- One of two side links that pass a cylinder's pull from a cross bar to the axle of a moving pulley block.
- Datum: the axle's centre, x toward the ropes' pull.
- Axle: a 16.04 mm stub goes through the link, which must grip it. The axle's shoulder bears on the inner face.
- Cross bar: 50 mm high, from x = -71 to -51 mm. Its end has two M8 threads at x = -61 mm, 14 mm above and below the centre. It must come off for changing ropes.
- Outside, a sliding shoe sits on the same stub; 8.6 mm is free between the axle's shoulder and the shoe.
- Load on one link: 4.6 kN; 6.6 kN if one of two ropes has broken.
- Yearly need: 400.

This is a flat tension link, so I cut it by laser from 8 mm S235, which uses 8 of the 8.6 mm available. It is as high as the bar, 50 mm, and ends flush with the bar's rear face.

Across the bar's two screw holes 32 x 8 mm remains: 6,600 / 256 = 26 MPa. In front of the axle hole 12 mm of plate resists tearing out, at 6,600 / (2 x 12 x 8) = 34 MPa in shear. The two front corners are rounded to 18 mm.

The laser's edge isn't true enough for a press fit, so the hole is reamed to 16 mm and masked during plating; the stub is then 0.04 mm tight. The bar's two screws get 9 mm clearance holes, so the bar comes off while the cheek stays on its axle.

CAD program (CadQuery, mm):

```python
"""Yoke cheek."""

import cadquery as cq

YOKE_H = 50
YOKE_T = 20
YOKE_BACK = 71
YOKE_CHEEK_T = 8
YOKE_SCREW_Z = 14
STUB_D = 16
CLEAR = {3: 3.4, 4: 4.5, 5: 5.5, 6: 6.6, 8: 9, 10: 11, 12: 13.5, 16: 17.5}

END = 20

result = (
    cq.Workplane("XY")
    .box(YOKE_BACK + END, YOKE_H, YOKE_CHEEK_T)
    .translate(((END - YOKE_BACK) / 2, 0, 0))
    .edges("|Z and <X")
    .fillet(3)
    .edges("|Z and >X")
    .fillet(18)
)
result = result.cut(cq.Workplane("XY").circle(STUB_D / 2).extrude(YOKE_CHEEK_T, both=True))
result = result.cut(
    cq.Workplane("XY")
    .pushPoints([(YOKE_T / 2 - YOKE_BACK, s * YOKE_SCREW_Z) for s in (-1, 1)])
    .circle(CLEAR[8] / 2)
    .extrude(YOKE_CHEEK_T, both=True)
)
```
